- 1,500 a year, one per prosthetic leg. It hangs the leg on the wearer's silicone liner and clicks into a lock as the wearer stands up.
- Datum: the mid-plane of the lock's latch, z = 0, on the pin's axis, with up toward the wearer.
- Latch: a blade 2.4 mm thick. Its holding edge is the lowest 0.4 mm, with its underside at z = −1.2. Shut, that edge stands 2.35 mm from the axis. It springs aside by 2 mm.
- Guide hole: 7.2 mm, up to a flat seat at z = 21.5 that stops the pin.
- Below the lock: a blind pocket 8 mm wide, to z = −20.5.
- Liner: M10 thread, tightened with a spanner.
- It must start to hold at least 10 mm before it is home, and draw in step by step.
- Pull: 180 N, from a 3.6 kg leg swung at 5 g. Sweat and daily wear.

The latch edge decides the profile. Its 2.35 mm radius allows a tooth root of 4.6 mm diameter on a 7 mm shank, so each tooth overlaps the edge by 1.15 mm. The root is 0.5 mm long, enough for the edge's 0.4 mm. The tooth's square face sits at z = −1.3, 0.1 mm under the latch when the pin is home.

Five teeth at 3.5 mm pitch make the first one catch 14 mm early. Above each root the flank slopes back to full diameter and pushes the latch aside on the way in. The tip tapers to 4 mm, to find the hole.

Strength is no issue: 180 N on the 16.6 mm² root is 11 MPa. The latch holds the tooth on one side only, some 3 mm off the axis, which also bends the root with 540 N mm. On its section modulus of 9.6 mm³ that adds 56 MPa, and the 67 MPa together are little for a hardened steel. Wear and sweat settle the material, a martensitic stainless steel hardened to 50 HRC. All of it is turned but the two spanner flats, 13 mm apart, on the 16 mm collar. An undercut lets the M10 thread run out above the collar.

CAD program (build123d, mm):

```python
"""Liner pin. The first tooth catches 14 mm short of home, and the wearer's weight draws the others in."""

import math
from build123d import *

LOCK_H = 20
PIN_FLATS = 13
ANCHOR_H = 11.5
PIN_D, PIN_ROOT_D, PIN_TIP_D, PIN_TIP_Z = 7, 4.6, 4, -20
PIN_TEETH, TOOTH_PITCH, TOOTH_ROOT_L, TOOTH_CREST_L, TOOTH_Z = 5, 3.5, 0.5, 0.4, -1.3
PIN_COLLAR_D, PIN_COLLAR_H, PIN_STUD_L = 16, 2.5, 9  # M10 liner thread
SIDES = (1, -1)


def outline(points, plane=Plane.XZ):
    """A closed sketch. A third number is the radius of the arc that leads to that point, negative if it turns left."""
    with BuildSketch(plane) as sketch:
        with BuildLine():
            for a, b in zip(points, [*points[1:], points[0]]):
                RadiusArc(a[:2], b[:2], b[2]) if len(b) == 3 else Line(a[:2], b)
        make_face()
    return sketch.sketch


def land(d, z0, z1, start=0.0, end=0.0):
    """Half-section points of one diameter from z0 to z1, with a chamfer at either end (negative in a bore)."""
    r, way = d / 2, math.copysign(1, z1 - z0)
    first = [(r - start, z0), (r, z0 + way * abs(start))] if start else [(r, z0)]
    last = [(r, z1 - way * abs(end)), (r - end, z1)] if end else [(r, z1)]
    return first + last


def cut_flats(across, z0, z1):
    """Two spanner flats on a turned piece."""
    with Locations(*[(0, side * across, (z0 + z1) / 2) for side in SIDES]):
        Box(2 * across, across, z1 - z0, mode=Mode.SUBTRACT)


PIN_SEAT_Z = LOCK_H / 2 + ANCHOR_H


def pin_teeth():
    """Half-section points of each gap between the ratchet's teeth, from the tip upward."""
    faces = [TOOTH_Z - k * TOOTH_PITCH for k in range(PIN_TEETH)][::-1]
    return [[(PIN_D / 2, z), *land(PIN_ROOT_D, z, z + TOOTH_ROOT_L), (PIN_D / 2, z + TOOTH_PITCH - TOOTH_CREST_L)] for z in faces]


def liner_pin_blank():
    stud = PIN_SEAT_Z + PIN_COLLAR_H
    with BuildPart() as pin:
        shank = [(PIN_TIP_D / 2, PIN_TIP_Z), (PIN_D / 2, pin_teeth()[0][0][1] - TOOTH_CREST_L), *(point for gap in pin_teeth() for point in gap), (PIN_D / 2, PIN_SEAT_Z)]
        revolve(outline([(0, PIN_TIP_Z), *shank, *land(PIN_COLLAR_D, PIN_SEAT_Z, stud), *land(8, stud, stud + 2.5), *land(10, stud + 2.5, stud + PIN_STUD_L, 0, 1), (0, stud + PIN_STUD_L)]), Axis.Z)
    return pin.part


with BuildPart() as pin:
    add(liner_pin_blank())
    cut_flats(PIN_FLATS, PIN_SEAT_Z, PIN_SEAT_Z + PIN_COLLAR_H)

result = pin.part
```
